In a welding arm this part links the output of the roll reducer to the forearm. Measure from the reducer's output face.
- Reducer: 100 mm output disc, with eight M6 threads on a 78 mm circle.
- Forearm: flat face at 135 mm, with a 98 mm seat 4 mm deep. On one side its beam covers the face, so screws have no room there.
- A shaft seal of 110 x 125 x 8 mm runs on the part from 13 to 21 mm. Its fixed housing, 132 mm across, ends at 22 mm.
- Through the middle pass a 44.4 mm hose guide and, beyond the reducer's screws, 5 mm leads coiled round it, their centre line out to a 41 mm radius. They leave sideways on the beam's side, at 110 mm, by an 18 mm grommet.
- Up to 600 N m bending and 270 N m torque; every gram loads the arm.
- 40 a year.

All the interfaces are round and concentric, so this is a lathe part: 6061-T6 hollow bar, turned in two chuckings.

A 3 mm rim fits over the reducer's disc, and a 14 mm flange takes its eight screws. The flange's bore is 48 mm, which passes the hose guide. Behind it the bore opens to 92 mm. That clears the screw heads, which reach 88 mm, and the coiled leads at their widest.

Outside, the part is 110 mm where the seal runs. Bare 6061 is too soft for that: the lip would wear a groove in it. So this band is hard anodised, 0.05 mm thick, and then polished to Ra 0.2 to 0.8. Half of the layer grows outwards, so the band is turned to 109.95 mm to finish at 110 mm. The rest of the part is masked in the bath, which keeps its fits and threads to size, and the band is masked when the part is painted. At 24 mm, 2 mm past the seal's housing, it steps up to 128 mm. The 18 mm wall then has room for seven M6 threads on a 110 mm circle, left out on the beam's side. A short spigot centres the forearm.

Stress is low: 600 N m gives about 9 MPa in the thin neck behind the flange. The 18 mm lead hole is milled through the wall.

Only the threads and the lead hole need the 18 mm wall. If it ran on for all 111 mm, the part would weigh 2.22 kg, and 0.57 kg of that would do no work. So the bore has a recess of 116 mm diameter from 28 to 94 mm, and the part weighs 1.65 kg. The recess's ends slope at 45 degrees, with edges rounded to 3 mm, for the loose leads rub over them as the arm rolls. The 6 mm wall left there also sees about 9 MPa.

The part in OpenSCAD (millimetres):

```openscad
// Roll tube.

$fn = 96;
eps = 0.01;

PITCH = 1;  // M6, ISO 261 coarse
CLEARANCE = 6.6;
DRILL_POINT = tan(20);  // a 140 degree point's height over its radius

// Hollow strain wave reducer size 40
OUTPUT_D = 100;
OUTPUT = 46;  // where the output face lies
OUTPUT_PCD = 78;

ROLL_SEAT = 152;
NOSE_R = 66;
TUBE_START = 222;
TUBE_END = 333;
ROLL_TUBE_R = 64;
ROLL_TUBE_BORE = 92;
ROLL_SEAL_D = 110;
COLLAR_SEAM = 3;

COLLAR_SCREW = 6;
COLLAR_PCD = 110;
COLLAR_THREAD = 13;
LEAD_WAY_D = 18;  // for the grommets round the leads of motors 5 and 6

ROLL_TUBE_Z = ROLL_SEAT + OUTPUT;
ROLL_TUBE_L = TUBE_END - ROLL_TUBE_Z;
ROLL_TUBE_STEP = TUBE_START - ROLL_TUBE_Z;
FLOOR_T = 14;
RECESS_R = 58;
RECESS_FILLET = 3;
ROLL_WINDOW_X = 308;  // the harness leaves the tube here

function arc(x, y, r, a0, a1, n = 12) =
    [for (i = [0:n]) let (a = a0 + (a1 - a0) * i / n) [x + r * cos(a), y + r * sin(a)]];

// The seal's band is drawn at its finished size: hard anodised 0.05 thick, polished and free of paint
ROLL_TUBE_OUTER = [
    [ROLL_SEAL_D / 2 - 0.8, -3],
    [ROLL_SEAL_D / 2, -1],
    [ROLL_SEAL_D / 2, ROLL_TUBE_STEP],
    [ROLL_TUBE_R - 1, ROLL_TUBE_STEP],
    [ROLL_TUBE_R, ROLL_TUBE_STEP + 1],
    [ROLL_TUBE_R, ROLL_TUBE_L - COLLAR_SEAM],
    [ROLL_TUBE_R - COLLAR_SEAM, ROLL_TUBE_L],
    [48.97, ROLL_TUBE_L],
    [48.97, ROLL_TUBE_L + 2.5],
    [48.47, ROLL_TUBE_L + 3]
];

// saves weight; its ends slope and are round, for the loose leads rub over them
tangent = RECESS_FILLET * tan(22.5);  // from a 45 degree corner to the start of its fillet
ROLL_TUBE_RECESS = concat(
    arc(ROLL_TUBE_BORE / 2 + RECESS_FILLET, 94 + tangent, RECESS_FILLET, 180, 225),
    arc(RECESS_R - RECESS_FILLET, 82 - tangent, RECESS_FILLET, 45, 0),
    arc(RECESS_R - RECESS_FILLET, 40 + tangent, RECESS_FILLET, 0, -45),
    arc(ROLL_TUBE_BORE / 2 + RECESS_FILLET, 28 - tangent, RECESS_FILLET, 135, 180)
);

ROLL_TUBE_INNER = concat(
    [[ROLL_TUBE_BORE / 2, ROLL_TUBE_L + 3]],
    ROLL_TUBE_RECESS,
    [
        [ROLL_TUBE_BORE / 2, FLOOR_T],
        [24, FLOOR_T],
        [24, 0],
        [OUTPUT_D / 2 + 0.02, 0],
        [OUTPUT_D / 2 + 0.02, -2.4],
        [OUTPUT_D / 2 + 0.62, -3]
    ]
);

// A tapped blind hole, down from z = 0
module tap(d, depth) {
    r = d / 2;
    minor = r - PITCH / 2;
    drilled = depth + 2 * PITCH;
    rotate_extrude()
        polygon([
            [0, -drilled - minor * DRILL_POINT],
            [minor, -drilled],
            [minor, -depth],
            [r, -depth],
            [r, eps],
            [0, eps]
        ]);
}

// One of the two dimples that stand in line when a joint is at zero
module zero_mark() {
    r = 1.5;
    rotate_extrude()
        polygon([[0, -1 - r * DRILL_POINT], [r, -1], [r, 0.5], [0, 0.5]]);
}

difference() {
    rotate_extrude($fn = 240)
        polygon(concat(ROLL_TUBE_OUTER, ROLL_TUBE_INNER));

    // output screw holes
    for (k = [0:7])
        rotate([0, 0, 22.5 + 45 * k])
            translate([OUTPUT_PCD / 2, 0, -eps])
                cylinder(d = CLEARANCE, h = FLOOR_T + 2 * eps);

    // collar screw threads
    for (k = [2:8])
        rotate([0, 0, 36 * k])
            translate([COLLAR_PCD / 2, 0, ROLL_TUBE_L])
                tap(COLLAR_SCREW, COLLAR_THREAD);

    // harness window
    translate([ROLL_TUBE_R - 21, 0, ROLL_WINDOW_X - ROLL_TUBE_Z])
        rotate([0, 90, 0])
            cylinder(d = LEAD_WAY_D, h = 21 + 1);

    // zero mark
    translate([0, ROLL_TUBE_R, ROLL_TUBE_STEP + 6])
        rotate([-90, 0, 0])
            zero_mark();
}
```
